Load rollers under a pallet truck's forks work in pairs, held between two rocker plates that tilt with the floor. This part carries a plate in the wheel arm outside it.
- The rollers are 85 mm in diameter and 92 mm apart, with the tilting axis midway between them.
- Along the axis, from the plate's roller side: rocker plate 0 to 10 mm, with a reamed 20 mm hole; arm plate 14 to 29 mm, with a bush of 20 mm bore and 15 mm length; fork structure from 31 mm.
- Nothing may stand out on the roller side.
- The plate must not rub on the arm.
- Load: 6.1 kN across the axis at each plate, with shocks at floor joints and small tilting movements.
- 2,000 a year, near the floor, in dust.

A pin straight through both plates would be simplest, but the rollers leave only 7 mm between them. So each plate gets its own stub, fixed at one end.

It is turned in one piece from heat-treated 42CrMo4. The inner end is 20.05 mm in diameter and pressed into the plate; it stops 0.2 mm short of the roller side. A 28 mm collar then sets the depth of pressing and keeps the plate off the arm. It is 3.7 mm thick in a 4 mm gap, so 0.3 mm of play remains.

The journal is 19.95 mm in diameter and 15 long, ending at 28.7 mm. The load acts at its middle, 11.2 mm from the plate: 6,100 × 11.2 = 68 N m, or about 87 MPa on 20 mm. The bush carries 20 MPa. That leaves room for shocks.

Both ends are chamfered, the inner for pressing and the outer to enter the bush.

CAD program (build123d, mm):

```python
"""Trunnion."""

from build123d import *

PLAY = 0.05  # comes off the journal's diameter
ROCKER_X = 41
ARM_X = 55
ROCKER_T = 10
ARM_T = 15


def outline(points):
    """A face through the points; a third number rounds that corner."""
    face = Face(Wire.make_polygon([p[:2] for p in points]))
    for x, y, radius in (p for p in points if len(p) == 3):
        face = face.fillet_2d(radius, [face.vertices().sort_by_distance((x, y, 0))[0]])
    return face if face.normal_at().Z > 0 else -face


def spun(points, mode=Mode.ADD, at=Plane.XY):
    """In a part: a section of (radius, height) points revolved about the plane's normal."""
    add(at * Solid.revolve(Plane.XZ * outline(points), 360, Axis.Z), mode=mode)


collar, r = ARM_X - ROCKER_X - 0.3, 10 - PLAY / 2
with BuildPart() as trunnion:
    spun([(0, 0.2), (9.5, 0.2), (10.025, 1.2), (10.025, ROCKER_T), (14, ROCKER_T), (14, collar), (r, collar), (r, collar + ARM_T - 0.8), (r - 0.8, collar + ARM_T), (0, collar + ARM_T)])

result = trunnion.part
```
